Needed 100,000 times a year, this underside of a pocket camera quadcopter holds the battery and gives four folding arms their stops and click positions. Taking the seam with the upper shell as zero, with the ground at −15, the pivots lie at x, y = ±16.5 from the centre; there that shell's 3 mm post ends at −3.2 and takes a 1.4 × 6 mm screw with a 2.7 mm head from below, and an 8.6 mm drum, underside at −3.4, is pressed down with 2.7 N and has a 5.1 mm hollow 0.85 deep round the post and three recesses 0.6 deep, out to 3.75 mm radius, with flanks of 21° a millimetre, while its 5.1 mm wide arm swings 93° anticlockwise, seen from above, from the diagonal. Counted the same way from the arm, the recesses are at full depth from 61° to 86° and again every 120°; two 0.45 mm motor leads leave each drum toward the body. The cell is 19 × 26 × 6.5 mm and needs air, the circuit board's underside is at −0.6 and its 5.8 mm wide tab enters the right wall, a 5 mm camera neck crosses the nose on the seam, under the tab a 1.3 mm wide switch lever with 1.5 mm of travel leaves the right side, and each arm may bring 20 N sideways or 15 N upward, 15.4 mm from its pivot.

The pivots set this shape more than the battery does. Under each drum a round lug carries three teeth, 0.6 mm high, with the recesses' own 21° a millimetre, so the spring's push becomes a turn toward the stop. A boss in the middle has a 3.1 mm socket that centres the post, and a screw hole.

A finger's 20 N becomes 20 × 15.4 / 4.5 = 68 N on the open arm's stop. The stop walls therefore join the lug through a gusset, and the floor is 1.6 mm thick round each pivot against 0.9 mm elsewhere.

The cell lies in a box 21.8 mm wide. Five ribs, 0.6 mm high, keep it off four vents of 12 × 1.4 mm. Four pegs carry the circuit board. ABS is injection moulded, parted at the seam; the notches for the camera, board and switch all open there, so they need no slides.

CAD program (CadQuery, mm):

```python
"""Lower shell. Here z = 0 is the ground and the seam is at 15, so the brief's heights are these less 15. The nose points to -y, and the aircraft's right side is -x."""

import math
import cadquery as cq

PIVOT = 16.5  # x and y of each fold pivot
FOLD = 93  # degrees that each arm swings from open to folded
WALL = 0.9
DRAFT = 1
BORE_DRAFT = 0.6
SHUT_DRAFT = 3  # of the side notches, where the mould's halves shut on each other
INSIDE_R = 0.4
PIVOT_R = PIVOT * math.sqrt(2)
SEAM = 15
OUTLINE = [(14.5, 0), (15.9, 9.5), (15.9, 15.9), (9.5, 15.9), (0, 15)]  # a quarter of the seam, waisted on each side
NOSE_Y = -14.9
COLLAR_D, COLLAR_Y = 6.8, -15.9
PORT_W = 6.2
FLOOR = 11.1  # underside of the body
BELLY_W, BELLY_L, BELLY_Z, BELLY_R, BELLY_EDGE = 21.8, 29.2, 3.7, 1.2, 1.1
VENT_W, VENT_L, VENT_PITCH, VENTS = 1.4, 12, 3.6, 4  # in the belly
BED_W, BED_L, BED_H = 0.7, 18, 0.6  # ribs beside those vents hold the cell off them
SIDE_VENT_X, SIDE_VENT_L = 12.2, 9  # in the floor on each side of the belly, under the boards
LIFT, END_PLAY = 0.45, 0.15
TEETH, TOOTH_AT, TOOTH_R, TOOTH_TIP, FLANK = 3, 180, 3.6, 2, 21  # half the tip's angle; degrees of turn for 1 of rise, a slope of 42 degrees
DRUM_D = 8.6
DRUM_Z = 11.6
LUG_D, LUG_Z, LUG_TOP = 9.6, 10.2, DRUM_Z - END_PLAY
POCKET_D, POCKET_R = DRUM_D + 0.2, 0.25
LIP_D = 11.9
LIP_ROOT = 1.6  # how far the lug runs on under the arm from the lip's end, which it anchors
BUTTRESS_Y, BUTTRESS_BACK = 4.6, -5.8  # the folded arm's stop, braced on this shell's wall
POST_D = 3
POST_Z = 11.8
BOSS_D, BOSS_TOP, SOCKET_PLAY = 4.8, 12.3, 0.1  # the post ends in a socket on the lug
HEAD_ROOM_D = 3
SCREW_HOLE_D = 1.6
SCREW_Z = 10.9
CORNER_D, CORNER_Z = 15, 12.7  # the floor is thicker round each pivot, and a gusset ties the lug to it, to the lip and to the buttress
MOUTH_Y = -2.9
ARM_SEAM = 14.4
WEB_W = 5.1
STOP_Y = WEB_W / 2 + 0.02  # the arm stands against the lip's end when open, and against the buttress when folded
NECK_D, NECK_PLAY, BEZEL_BACK = 5, 0.1, -13.85  # the camera's neck lies in the collar, and its shoulder passes a blow on the nose to both shells
BOARD_Z = 14.4
CLAMP_X = 11.8
CLAMP_Y = 6.6
CLAMP_D = 1.8
SWITCH_H = 1.4
SWITCH_Y = -1.2
LEVER_W = 1.3
THROW = 1.5
CELL_Z = BELLY_Z + WALL + BED_H


def lean(height, angle=DRAFT):
    return abs(height) * math.tan(math.radians(angle))


def polar(r, angle):
    return r * math.cos(math.radians(angle)), r * math.sin(math.radians(angle))


def turned(profile):
    """The profile (radius, z) revolved about the upright."""
    return cq.Workplane("XZ").polyline(profile).close().revolve(360, (0, 0, 0), (0, 1, 0))


def peg(d, z0, z1, taper=DRAFT):
    """A round of diameter d at z0 that narrows by its draft toward z1."""
    return turned([(0, z0), (d / 2, z0), (d / 2 - lean(z1 - z0, taper), z1), (0, z1)])


def drawn_in(corners, distance):
    """The counterclockwise outline with each side moved inward, its corners kept sharp."""
    moved = []
    for i, (x, y) in enumerate(corners):
        (x0, y0), (x1, y1) = corners[i - 1], corners[(i + 1) % len(corners)]
        before, after = math.hypot(x - x0, y - y0), math.hypot(x1 - x, y1 - y)
        ax, ay = (y0 - y) / before, (x - x0) / before
        bx, by = (y - y1) / after, (x1 - x) / after
        k = distance / (1 + ax * bx + ay * by)
        moved.append((x + k * (ax + bx), y + k * (ay + by)))
    return moved


def prism(corners, z0, z1, taper=DRAFT, inset=0):
    """The outline at z0, drawn toward z1 with draft."""
    start = [(x, y, z0) for x, y in drawn_in(corners, inset)]
    end = [(x, y, z1) for x, y in drawn_in(corners, inset + lean(z1 - z0, taper))]
    sides = [[start[i - 1], start[i], end[i], end[i - 1]] for i in range(len(corners))]
    faces = [cq.Face.makeFromWires(cq.Wire.makePolygon(points, close=True)) for points in [start, end, *sides]]
    return cq.Workplane(obj=cq.Solid.makeSolid(cq.Shell.makeShell(faces)))


def rect(x0, x1, y0, y1):
    return [(x0, y0), (x1, y0), (x1, y1), (x0, y1)]


def slab(x0, x1, width, z0, z1, taper=DRAFT):
    """A block along x, centred on y = 0."""
    return prism(rect(x0, x1, -width / 2, width / 2), z0, z1, taper)


def at_pivots(body):
    """The body at each fold pivot, with its x axis pointing outward."""
    return cq.Workplane("XY").polarArray(PIVOT_R, 45, 360, 4).eachpoint(lambda at: body.val().moved(at))


def seam_outline():
    half = OUTLINE + [(-x, y) for x, y in OUTLINE[-2:0:-1]]
    return half + [(-x, -y) for x, y in half]


def folded_stop(y, behind=0):
    """The point at y on the face that stops the folded arm, or so far behind it."""
    along_x, along_y = polar(1, FOLD)
    return (y * along_x - STOP_Y - behind) / along_y, y


def tooth(start, end, reach, z0, height):
    """A piece of face cam from the boss out to reach. Its top runs between two angles, and its flanks fall away along radii."""
    flank = FLANK * height
    sections = [
        cq.Wire.makePolygon([(*polar(r, angle), z) for r, angle in ((2 * reach, a), (2 * reach, b), (1, b), (1, a))], close=True)
        for z, a, b in ((z0, start - flank, end + flank), (z0 + height, start, end))
    ]
    return cq.Workplane(obj=cq.Solid.makeLoft(sections, True)).intersect(peg(2 * reach, z0, z0 + height, taper=3))


def belly_outline(wall=0):
    return cq.Sketch().rect(BELLY_W - 2 * wall, BELLY_L - 2 * wall).vertices().fillet(BELLY_R - wall).reset()


def belly(wall=0):
    """The box for the cell; with wall, the room inside it."""
    return (
        cq.Workplane("XY", origin=(0, 0, FLOOR + wall))
        .placeSketch(belly_outline(wall))
        .extrude(BELLY_Z - FLOOR, taper=DRAFT)
        .faces("<Z").edges().fillet((BELLY_EDGE - wall) * 0.8)
    )


def lower_skin():
    """The lower shell as seen from below, solid up to the seam."""
    # lip and buttress; the arm swings between their ends
    stops = (
        peg(LIP_D, SEAM, FLOOR)
        .intersect(prism(rect(-8, 8, -8, 0.3 - STOP_Y), SEAM, FLOOR))
        .union(prism(rect(BUTTRESS_BACK, 0.3 - STOP_Y, 0, BUTTRESS_Y), SEAM, FLOOR))
        .cut(prism([folded_stop(-STOP_Y), (8, -STOP_Y), (8, 8), folded_stop(8)], SEAM, FLOOR, inset=-lean(SEAM - ARM_SEAM)))
    )
    stop, tip = -STOP_Y - 0.1, BUTTRESS_Y - 0.1
    foot = [(0, LUG_Z), (LIP_D / 2 - 0.6, LUG_Z), (LIP_D / 2 - 0.15, LUG_Z + 0.45), (LIP_D / 2 - 0.12, FLOOR)]
    gusset = turned([*foot, (0, FLOOR)]).intersect(
        prism([folded_stop(stop, 0.1), folded_stop(tip, 0.1), (-8, tip), (-8, -8), (8, -8), (8, stop)], FLOOR, LUG_Z)
    )
    root = turned([*foot, (LIP_D / 2 - 0.1, LUG_TOP), (0, LUG_TOP)]).intersect(
        prism([(0, -STOP_Y - 0.3), (LIP_D / 2, -STOP_Y - 0.3), (LIP_D / 2, LIP_ROOT / 3 - STOP_Y), (LUG_D / 2 - 0.3, 2 * LIP_ROOT - STOP_Y), (0, 0)], LUG_TOP, LUG_Z)
    )
    lug = turned([(0, LUG_Z), (LUG_D / 2 - 0.3, LUG_Z), (LUG_D / 2, LUG_Z + 0.3), (LUG_D / 2, LUG_TOP), (0, LUG_TOP)]).union(root)
    collar = (
        cq.Workplane("XZ", origin=(0, COLLAR_Y, SEAM))
        .moveTo(-COLLAR_D / 2, 0)
        .threePointArc((0, -COLLAR_D / 2), (COLLAR_D / 2, 0))
        .close()
        .extrude(COLLAR_Y - (NOSE_Y + 0.5))
    )
    return (
        prism(seam_outline(), SEAM, FLOOR)
        .union(belly())
        .union(collar)
        .union(at_pivots(stops))
        .union(at_pivots(gusset))
        .union(at_pivots(lug))
        .cut(at_pivots(peg(HEAD_ROOM_D + 0.05, LUG_Z, SCREW_Z)))
    )


def side_notches():
    """For the flight board's tab, and under it for the switch's lever."""
    lever = slab(-16, -13, LEVER_W + THROW + 0.7, SEAM, BOARD_Z - SWITCH_H + 0.1, SHUT_DRAFT)
    return slab(-16, -13, PORT_W, SEAM, BOARD_Z - 0.2, SHUT_DRAFT).union(lever.translate((0, SWITCH_Y, 0)))


pocket = (
    peg(POCKET_D + 0.07, SEAM, LUG_TOP, taper=BORE_DRAFT)
    .faces("<Z").edges().fillet(POCKET_R)
    .union(prism([(0, 0), (-7, 0), (-7, MOUTH_Y), (0, MOUTH_Y)], SEAM, CORNER_Z + 0.3))
)

room = (
    prism(seam_outline(), SEAM, FLOOR + WALL, inset=WALL)
    .faces("<Z").edges().fillet(INSIDE_R)
    .cut(at_pivots(turned([(0, FLOOR), (CORNER_D / 2 + 1.5, FLOOR), (CORNER_D / 2, CORNER_Z), (0, CORNER_Z)])))
    .union(belly(WALL))
    .union(
        cq.Workplane("XY", origin=(0, 0, FLOOR + WALL))
        .placeSketch(belly_outline(WALL))
        .extrude(SEAM - FLOOR - WALL, taper=-DRAFT)
    )
)

boss = turned([(0, SCREW_Z), (BOSS_D / 2, SCREW_Z), (BOSS_D / 2, BOSS_TOP - 0.2), (BOSS_D / 2 - 0.2, BOSS_TOP), (0, BOSS_TOP)])
cam = tooth(-TOOTH_TIP, TOOTH_TIP, TOOTH_R, LUG_TOP, END_PLAY + LIFT)
for k in range(TEETH):
    boss = boss.union(cam.rotate((0, 0, 0), (0, 0, 1), TOOTH_AT + k * 360 / TEETH))

# socket for the post, and the screw's hole
socket = (POST_D + SOCKET_PLAY) / 2
bore = turned([(0, SCREW_Z), (SCREW_HOLE_D / 2, SCREW_Z), (SCREW_HOLE_D / 2, POST_Z), (socket, POST_Z), (socket, BOSS_TOP - 0.15), (socket + 0.15, BOSS_TOP),
               (0, BOSS_TOP)])

clamp = peg(CLAMP_D, FLOOR + WALL, BOARD_Z)
clamps = cq.Workplane("XY").rarray(2 * CLAMP_X, 2 * CLAMP_Y, 2, 2).eachpoint(lambda at: clamp.val().moved(at))
rib = slab(-BED_W / 2, BED_W / 2, BED_L, BELLY_Z + WALL, CELL_Z, 3)
bed = cq.Workplane("XY").rarray(VENT_PITCH, 1, VENTS + 1, 1).eachpoint(lambda at: rib.val().moved(at))

neck_bore = (
    cq.Workplane("XZ", origin=(0, COLLAR_Y - 1, SEAM))
    .circle((NECK_D + NECK_PLAY) / 2)
    .extrude(COLLAR_Y - 1 - BEZEL_BACK)
)
vents = (
    cq.Workplane("XY", origin=(0, 0, BELLY_Z))
    .rarray(VENT_PITCH, 1, VENTS, 1)
    .slot2D(VENT_L, VENT_W, 90)
    .extrude(WALL, taper=-3)
)
side_vents = (
    cq.Workplane("XY", origin=(0, 0, FLOOR))
    .rarray(2 * SIDE_VENT_X, 1, 2, 1)
    .slot2D(SIDE_VENT_L, VENT_W - 0.2, 90)
    .extrude(WALL, taper=-3)
)

result = (
    lower_skin()
    .cut(room)
    .cut(at_pivots(pocket))
    .union(at_pivots(boss))
    .cut(at_pivots(bore))
    .union(clamps)
    .union(bed)
    .cut(neck_bore)
    .cut(side_notches())
    .cut(vents)
    .cut(side_vents)
)
```
